The rod carries a gripper's piston force to two levers. Heights are in mm from its lower end, in its upper position; from there it moves down 13.5.

- Below, it stands in a 5.0 pilot, 0.85 deep, in the piston. An M2.5 screw comes up through the piston, reaches 5.2 into the rod and draws the two together; the rod must be held against turning from above.
- It slides in a 5.0 plastic guide between 11.9 and 14.7, and in a 5 x 1.5 O-ring above that. A plate with a 5.6 hole ends at 17.55.
- Two levers, 5 thick with 3.47 round tips, engage it from opposite sides at 34.25. The tips come within 1.65 of the axis.
- It pulls them down with 177 N and pushes up with 143 N.
- With the rod up, the jaws stand 5.4 from the axis; a cover lies at 41.
- Greased, 8 bar, 10,000 a year.

Everything but one slot is round, so I turn it from 420 stainless bar in one chucking. It is then induction hardened where it seals and drives, and ground. The tapped end stays soft.

The shank is 4.97 mm, for 0.03 mm of play in the guide, and its lower end has a slim lead for the O-ring. The levers need a drive that lets them swing, so the top is a spool: two flanges of 10.6 mm with a 3.5 mm gap round a 3.0 mm neck. At 177 N the neck sees 25 MPa.

The upper flange takes the larger force and also carries a screwdriver slot 0.8 mm deep, so it is 2.0 mm thick and keeps 1.2 mm under the slot. The lower one is 1.2 mm. Its underside, at 31.3 mm, comes down to 17.8 and so stops 0.25 mm above the plate. The thread is 6 mm deep, which leaves 0.8 mm past the screw's tip.

CAD program (CadQuery, mm):

```python
"""Rod. From below: the thread for the piston's screw, sealed shank, and the spool that drives the levers."""

import math
import cadquery as cq

DRILL_POINT = 140
STROKE = 13.5
FLOOR_Z = 2.0
SEAL_LEAD_ANGLE = 30
PIVOT_Z = 45.4
SPOOL_GAP = 3.5
ROD_BORE = 5.0
ROD_D = ROD_BORE - 0.03
MAGNET_T = 2.0
LEDGE_H = 0.1
PISTON_HUB_H = MAGNET_T + 0.25
PISTON_Z = FLOOR_Z + STROKE + PISTON_HUB_H
CROWN_T = 0.9
CUP_Z = LEDGE_H + CROWN_T
SPRING_Z = PISTON_Z + CUP_Z
M2_5 = 2.5
M2_5_CORE = 2.05
M2_5_SINK = 2.75
PILOT_DEEP = 0.85
ROD_Z = SPRING_Z - PILOT_DEEP
ROD_THREAD, ROD_DRILL = 6.0, 7.5
ROD_LEAD = 0.25
SPOOL_D, NECK_D, LOW_FLANGE, TOP_FLANGE = 10.6, 3.0, 1.2, 2.0
SPOOL_LOW = PIVOT_Z + STROKE / 2 - SPOOL_GAP / 2 - ROD_Z
SPOOL_HIGH = SPOOL_LOW + SPOOL_GAP
SPOOL_UNDER, SPOOL_TOP = SPOOL_LOW - LOW_FLANGE, SPOOL_HIGH + TOP_FLANGE
ROD_EDGE, ROD_R = 0.2, 0.5
DRIVER_W, DRIVER_DEEP = 1.5, 0.8  # a screwdriver holds the rod against the piston's screw
LEAD_SLOPE = math.tan(math.radians(SEAL_LEAD_ANGLE))


def point_of(d):
    """Length of a drill's point."""
    return d / 2 / math.tan(math.radians(DRILL_POINT / 2))


def round_tool(*steps):
    """A body of revolution through (diameter, height) steps; it goes up from z = 0."""
    outline = [(d / 2, z) for d, z in steps]
    return cq.Workplane("XZ").polyline([(0, 0), *outline]).close().revolve(360, (0, 0, 0), (0, 1, 0))


def sunk(d, sink, depth=0.0):
    """Steps of a hole's 90 degree countersink."""
    return [(sink, depth), (d, depth + (sink - d) / 2)]


shank, spool, neck = ROD_D / 2, SPOOL_D / 2, NECK_D / 2
rod = (
    cq.Workplane("XZ")
    .moveTo(0, 0)
    .lineTo(shank - ROD_LEAD, 0)
    .lineTo(shank, ROD_LEAD / LEAD_SLOPE)
    .lineTo(shank, SPOOL_UNDER - ROD_R)
    .tangentArcPoint((shank + ROD_R, SPOOL_UNDER), relative=False)
    .lineTo(spool - ROD_EDGE, SPOOL_UNDER)
    .lineTo(spool, SPOOL_UNDER + ROD_EDGE)
    .lineTo(spool, SPOOL_LOW - ROD_EDGE)
    .lineTo(spool - ROD_EDGE, SPOOL_LOW)
    .lineTo(neck + ROD_R, SPOOL_LOW)
    .tangentArcPoint((neck, SPOOL_LOW + ROD_R), relative=False)
    .lineTo(neck, SPOOL_HIGH - ROD_R)
    .tangentArcPoint((neck + ROD_R, SPOOL_HIGH), relative=False)
    .lineTo(spool - ROD_EDGE, SPOOL_HIGH)
    .lineTo(spool, SPOOL_HIGH + ROD_EDGE)
    .lineTo(spool, SPOOL_TOP - ROD_EDGE)
    .lineTo(spool - ROD_EDGE, SPOOL_TOP)
    .lineTo(0, SPOOL_TOP)
    .close()
    .revolve(360, (0, 0, 0), (0, 1, 0))
)
rod = rod.cut(cq.Workplane("XY", origin=(0, 0, SPOOL_TOP)).rect(DRIVER_W, 2 * SPOOL_D).extrude(-DRIVER_DEEP))
rod = rod.cut(round_tool(*sunk(M2_5, M2_5_SINK), (M2_5, ROD_THREAD), (M2_5_CORE, ROD_THREAD), (M2_5_CORE, ROD_DRILL), (0, ROD_DRILL + point_of(M2_5_CORE))))

result = rod
```
